A small box of dials lies loose on an armrest. Its body is a length of aluminium profile, open at both ends, and this part closes the left end. 150 a year.

Coordinates in the end face: y rearward, z up from the armrest.

- Profile corners: (−24, 1), (26, 1), (26, 24), (4, 38), (−18, 38); walls 2 thick. The profile itself must not touch the armrest.
- Two screw ports for 2.9 mm tapping screws at (20, 6.5) and (0, 32.5).
- A round panel socket at (10, 21): 12 mm thread, 13 long under its flange, with a 2 mm nut inside the box.
- Hands brush against it all day, so no sharp edges and no standing screw heads.

The outline is irregular and the number small, so a printed PA12 cap beats any moulded one: no tool to pay for. It is tumbled after printing, which smooths it for the hand.

The cap's outline stands 1 to 2.5 mm proud of the profile all round and so hides the sawn edge. At the bottom it reaches down to z 0, which makes it the box's foot and keeps the aluminium 1 mm off the armrest.

It is 9 mm thick. With the 2 mm nut that uses 11 of the socket's 13 mm of thread. The same thickness lets the screw heads sink into counterbores 4 mm deep, with 5 mm of plastic left under them. A 12.2 mm hole takes the socket, and the outer edge is rounded by 1.5 mm.

CAD program (build123d, mm):

```python
"""Left box cap."""

from collections import namedtuple
from build123d import *

UP = (0, 0, 1)
RIGHT = (1, 0, 0)
BACK = (0, 1, 0)
SIDES = (-1, 1)
HERE = Location()
CUT = Mode.SUBTRACT
Screws = namedtuple("Screws", "standard d length places frame", defaults=[HERE])  # places: under the heads, in frame


def at(x, y, z, way=UP):
    """A place whose z axis points along way."""
    return Location(Plane((x, y, z), x_dir=BACK if abs(way[0]) == 1 else RIGHT if way[0] == 0 else None, z_dir=way))


CLEARANCE = {1.6: 1.8, 2: 2.4, 2.2: 2.5, 2.5: 2.9, 2.9: 3.4, 3: 3.4, 3.5: 3.9, 4: 4.5, 4.2: 4.8, 5: 5.5, 6: 6.6, 8: 9}
DECK_Z = 90  # the armrests
SOCKET_HOLE = 12.2
DIAL_BOX = Pos(214, 44, DECK_Z) * Rot(0, 0, -8)
BOX_HALF, BOX_CAP = 60, 9
BOX_PORTS = [(20, 6.5), (0, 32.5)]  # the extrusion's screw ports
BOX_SCREWS = Screws("TAPPING", 2.9, 13, [at(side * (BOX_HALF + 5), y, z, (side, 0, 0)) for side in SIDES for y, z in BOX_PORTS], DIAL_BOX)
BOX_CABLE_AT = (10, 21)
BOX_EARTH_AT = (3, 14)  # where the green-yellow lead leaves the right cap


def outline(points):
    """A face through corners (u, v) or (u, v, radius)."""
    with BuildSketch() as sketch:
        turn = sum(a[0] * b[1] - b[0] * a[1] for a, b in zip(points, [*points[1:], points[0]]))
        Polygon(*[p[:2] for p in (points if turn > 0 else points[::-1])], align=None)
        for u, v, radius in (p for p in points if len(p) == 3 and p[2] > 0):
            fillet(sketch.vertices().sort_by_distance((u, v, 0))[0], radius)
    return sketch.face()


def across(axis, value):
    """The sketch plane square to an axis: X takes (y, z), Y takes (x, z), Z takes (x, y)."""
    return {"X": Plane.YZ.offset(value), "Y": Plane.XZ.offset(-value), "Z": Plane.XY.offset(value)}[axis]


def slab(axis, start, end, points, mode=Mode.ADD):
    """Extrudes an outline along an axis."""
    extrude(across(axis, start) * outline(points), amount=end - start, dir={"X": RIGHT, "Y": BACK, "Z": UP}[axis], mode=mode)


def boss(places, d, start, end, mode=Mode.ADD):
    """Cylinders between two heights on the z axis of each place."""
    with Locations(*[place * Pos(0, 0, (start + end) / 2) for place in (places if isinstance(places, list) else [places])]):
        Cylinder(d / 2, abs(end - start), mode=mode)


def bore(places, d, start, end):
    boss(places, d, start, end, CUT)


def seats(screws, piece):
    """The screws' places as a piece sees them; piece is its own place, if that isn't the screws' frame."""
    return [place if piece is None else piece.inverse() * screws.frame * place for place in screws.places]


def cleared(screws, piece=None, sunk=0, depth=0):
    """Clearance holes for these screws, with their countersinks, or with counterbores as deep as sunk."""
    places = seats(screws, piece)
    bore(places, CLEARANCE[screws.d], 0, -(depth or screws.length))
    if screws.standard == "ISO10642":
        with Locations(*[place * Pos(0, 0, -0.31 * screws.d) for place in places]):
            Cone(screws.d / 2, 1.12 * screws.d, 0.62 * screws.d, mode=CUT)
    if sunk:
        bore(places, 2 * screws.d + (0.7 if screws.standard == "TAPPING" else 0.5 if screws.d < 4 else 0 if screws.d < 6 else -1), 0, sunk)


side = -1

with BuildPart() as cap:
    slab("X", side * BOX_HALF, side * (BOX_HALF + BOX_CAP), [(-26.5, 0, 4), (27, 0, 4), (27, 24.5, 7), (4.5, 39.5, 7), (-20, 39.5, 5)])
    fillet(cap.faces().sort_by(Axis.X)[-(side > 0)].edges(), 1.5)
    cleared(BOX_SCREWS, sunk=5)
    bore(at(0, *BOX_CABLE_AT, (side, 0, 0)), SOCKET_HOLE if side < 0 else 10, 0, 80)
    if side > 0:
        bore(at(0, *BOX_EARTH_AT, RIGHT), 3, 0, 80)

result = cap.part
```
